- Foot of a small desktop 3D printer: stands on the table, holds the lift's rods, guides the bed. 20 a year, indoors.
- Datum: table top, midway between the lift rods; x right, y rearward, mm.
- Lift rods: 8 diameter, at x ±32, y 0. A second plate, 46 up, also grips them.
- Lift motor: 42.3 square, 40 long, axis (−6.5, 5.5), upper face 49 up, plug forward.
- Bed bushes: 15 × 24, along y, axes 15.5 up, at x 89.5 and 169.5, y −47.5 and −12.5; 8 mm rods slide through.
- Belt: 6 wide, on edge, along y at x 63.8, 15.5 up. Idlers 13 across at (57, −51.5) and (57, −23.5); pulley at (22, −37.5), down to 4 up, its set screws needing a key.
- Bed rails come to y −63 and 3.
- Screwed on from above with 2.9 tapping screws: a clip over each bed bush, its screws 12 to either side of the bush's axis; the bracket that carries the bed's motor, pulley and idlers, at (43, −63), (30, −11) and (71.5, −30); the bed's home switch, at (53, −2.5) and (72, −2.5).
- Hanging electronics: tallest part at (−49, −112.5) ends 13 up and drops 6 to unplug.
- Bed and print: 8.7 N.

The plate holds many things at different depths, all reachable from above, so it is routed from 19 mm birch plywood in one set-up.

A 64 mm wide tongue runs under the bed and clears the rails by about 1 mm at each end of travel. It lies on the table, so the 8.7 N hardly bends it; only near the ends of travel does the load's centre pass the tongue's edge, by up to 14 mm. The bush pockets are 11 deep. That puts the bushes' widest line 3.5 below the surface, where the pocket walls hold it, and leaves 8 of wood.

The motor stands in a pocket 10 deep, open at the rear. The rods go 16 into 7.9 mm holes for a press fit. The left hole opens into the motor pocket and is fully round only in its lowest 6 mm; the upper plate's grip makes up for that.

A window right through the plate takes the pulley and lets a key and the belt in from below. A 13 mm deep well gives the tall electronic part room to drop.

The part in CadQuery (millimetres):

```python
"""Base plate."""

import math
import cadquery as cq

PLY = 19  # birch plywood, bought to 19 +-0.3
RELIEF_R = 2  # router's corner relief
LEAD_IN = 0.5
ROD_PRESS_D = 7.9  # reamed
CUTTER_R = 3
ROD_GROOVE = 9.2
BUSH_D, BUSH_L = 15, 24  # LM8UU
WOOD_PILOT, PILOT_DEPTH = 2.1, 16  # for 2.9 tapping screws
MOTOR_L = 40
MOTOR_SEAT = 43
PLUG_W = 16
BELT_BAND = 0.62
IDLER_D = 13
BASE_LEFT, BASE_RIGHT, BASE_FRONT, BASE_REAR, BASE_R = -62, 48, -141, 18, 6
STEP_X, STEP_Y = 6, -120
LUG_W, LUG_REAR = 52, 26.5
TONGUE_END, TONGUE_FRONT, TONGUE_REAR = 198, -62, 2
DECK_Z = 46
BAY_RIGHT, BAY_FRONT, BAY_REAR, BAY_DEPTH = 0, -121.5, -27.5, 8
FUSE_WELL, WELL_DEPTH = (20, 7), 13  # the tall fuse dips into it while the shield is pulled off
WAY_FRONT, WAY_REAR, WAY_DEPTH = -113, -73, 6
REBATE_X, REBATE_HOLE = 37, (40, -103)
Z_ROD_X = 32
Z_ROD_FOOT = 3
Z_SCREW = (-6.5, 5.5)
Z_MOTOR_SINK = 3
Z_MOTOR_FACE = DECK_Z + Z_MOTOR_SINK
IDLER_ROOM = 16
IDLER_R = IDLER_D / 2 + BELT_BAND / 2
SWITCH_SCREW_X, SWITCH_SCREW_Y = 9.5, 0.5
Y_SWITCH = (62.5, -3)
Y_ROD_X = (89.5, 169.5)
Y_ROD_Z = 15.5
Y_BUSH_Y = (-47.5, -12.5)
CLIP_SCREW_X = 12
Y_MOTOR = (22, -37.5)
BRACKET_SCREWS = ((43, -63), (30, -11), (71.5, -30))
Y_IDLER_X, Y_IDLER_Y = 57, 14
Y_BELT_X = Y_IDLER_X + IDLER_R
Y_BELT_FLOOR, Y_BELT_GROOVE, Y_WINDOW_W = 10, 5, 26
MEGA_AT = (-58, -131)
FUSES = ((18.5, 9), (23.5, 14))
Z_RODS = [(-Z_ROD_X, 0), (Z_ROD_X, 0)]
ROD_RELIEF = (Z_SCREW[0] - MOTOR_SEAT / 2, 0)  # opens the skin between the left Z rod and the motor's seat
Y_IDLERS = [(Y_IDLER_X, Y_MOTOR[1] + s * Y_IDLER_Y) for s in (-1, 1)]
Y_BUSHES = [(x, y) for x in Y_ROD_X for y in Y_BUSH_Y]
CLIP_SCREWS = [(x + s * CLIP_SCREW_X, y) for x, y in Y_BUSHES for s in (-1, 1)]
Y_SWITCH_SCREWS = [(Y_SWITCH[0] + s * SWITCH_SCREW_X, Y_SWITCH[1] + SWITCH_SCREW_Y) for s in (-1, 1)]


def rounded(*corners):
    """A closed outline through corners (x, y, radius)."""
    points = [c[:2] for c in corners]
    sketch = cq.Sketch().polygon(points + points[:1])
    for x, y, r in corners:
        if r:
            sketch = sketch.reset().vertices(cq.selectors.NearestToPointSelector((x, y, 0))).fillet(r)
    return sketch.reset()


def field(x0, x1, y0, y1, r=0):
    return rounded((x0, y0, r), (x1, y0, r), (x1, y1, r), (x0, y1, r))


def seats(places, w, h):
    return cq.Sketch().push(places).rect(w, h)


def reliefs(places, w, h, r=RELIEF_R):
    """Where the cutter plunges to clear the corners of square seats."""
    back = r * math.cos(math.radians(45))
    return [(x + a * (w / 2 - back), y + b * (h / 2 - back)) for x, y in places for a in (-1, 1) for b in (-1, 1)]


def plate_outline(tongue):
    lug = [(Z_SCREW[0] + LUG_W / 2, BASE_REAR, 3.5), (Z_SCREW[0] + LUG_W / 2, LUG_REAR, 3), (Z_SCREW[0] - LUG_W / 2, LUG_REAR, 3), (Z_SCREW[0] - LUG_W / 2, BASE_REAR, 3.5)]
    arm = [(BASE_RIGHT, TONGUE_FRONT, 3.5), (TONGUE_END, TONGUE_FRONT, BASE_R), (TONGUE_END, TONGUE_REAR, BASE_R), (BASE_RIGHT, TONGUE_REAR, 3.5)]
    return rounded((BASE_LEFT, BASE_FRONT, BASE_R), (STEP_X, BASE_FRONT, BASE_R), (STEP_X, STEP_Y, BASE_R), (BASE_RIGHT, STEP_Y, BASE_R),
                   *(arm if tongue else []), (BASE_RIGHT, BASE_REAR, BASE_R), *lug, (BASE_LEFT, BASE_REAR, BASE_R))


def motor_seat(at, plug=0, front=0, rear=0):
    """A pocket for a motor's body, with room for its plug in front, or run on at either end."""
    (x, y), h, p = at, MOTOR_SEAT / 2, PLUG_W / 2 + 1
    nose = [(x - p, y - h, 0), (x - p, y - h - plug, 3.5), (x + p, y - h - plug, 3.5), (x + p, y - h, 0)] if plug else []
    return rounded((x - h, y - h - front, 5), *nose, (x + h, y - h - front, 5), (x + h, y + h + rear, 5), (x - h, y + h + rear, 5))


def base_pockets():
    """Sketch and depth of each pocket in the base plate."""
    belt = (
        field(Y_BELT_X - Y_BELT_GROOVE / 2, Y_BELT_X + Y_BELT_GROOVE / 2, TONGUE_FRONT - 4, TONGUE_REAR + 4)
        .push(Y_IDLERS)
        .circle(IDLER_ROOM / 2)
        .clean()
    )
    well = (
        cq.Sketch()
        .push([(MEGA_AT[0] + FUSES[0][1], MEGA_AT[1] + FUSES[0][0])])
        .slot(FUSE_WELL[0] - FUSE_WELL[1], FUSE_WELL[1])
    )
    middle = (TONGUE_FRONT + TONGUE_REAR) / 2
    return {"board bay": (field(BASE_LEFT - 8, BAY_RIGHT, BAY_FRONT, BAY_REAR, 4), BAY_DEPTH),
            "fuse well": (well, WELL_DEPTH),
            "side rebate": (field(REBATE_X, BASE_RIGHT + 8, WAY_FRONT, WAY_REAR, 3.5), WAY_DEPTH),
            "Z motor seat": (motor_seat(Z_SCREW, plug=16, rear=8), PLY - Z_MOTOR_FACE + MOTOR_L),
            "Y belt way": (belt, PLY - Y_BELT_FLOOR),
            "Y rod grooves": (seats([(x, middle) for x in Y_ROD_X], ROD_GROOVE, TONGUE_REAR - TONGUE_FRONT + 8), PLY - Y_ROD_Z + ROD_GROOVE / 2),
            "Y bush seats": (seats(Y_BUSHES, BUSH_D, BUSH_L), PLY - Y_ROD_Z + BUSH_D / 2)}


def y_window():
    # Under the Y bracket: through it the belt is laid round its pulley, and a key reaches the set screws
    half = Y_WINDOW_W / 2
    return field(Y_MOTOR[0] - half, Y_BELT_X + BELT_BAND, Y_MOTOR[1] - half, Y_MOTOR[1] + half, BASE_R)


pockets = base_pockets()
plate = cq.Workplane("XY").placeSketch(plate_outline(tongue=True)).extrude(PLY)
for sketch, depth in pockets.values():
    plate = plate.cut(cq.Workplane("XY").placeSketch(sketch).extrude(depth).translate((0, 0, PLY - depth)))
plate = plate.cut(cq.Workplane("XY").placeSketch(y_window()).extrude(PLY))
plate = (
    plate.copyWorkplane(cq.Workplane("XY", origin=(0, 0, PLY)))
    .pushPoints(reliefs(Y_BUSHES, BUSH_D, BUSH_L))
    .hole(2 * RELIEF_R, PLY - Y_ROD_Z + BUSH_D / 2)
    .pushPoints([ROD_RELIEF])
    .hole(2 * CUTTER_R, pockets["Z motor seat"][1])
    .pushPoints(Z_RODS)
    .cskHole(ROD_PRESS_D, ROD_PRESS_D + 2 * LEAD_IN, 90, PLY - Z_ROD_FOOT)
    .pushPoints([*CLIP_SCREWS, *BRACKET_SCREWS, *Y_SWITCH_SCREWS, REBATE_HOLE])  # the hole in the rebate is a spare
    .hole(WOOD_PILOT, PILOT_DEPTH)
)

result = plate
```
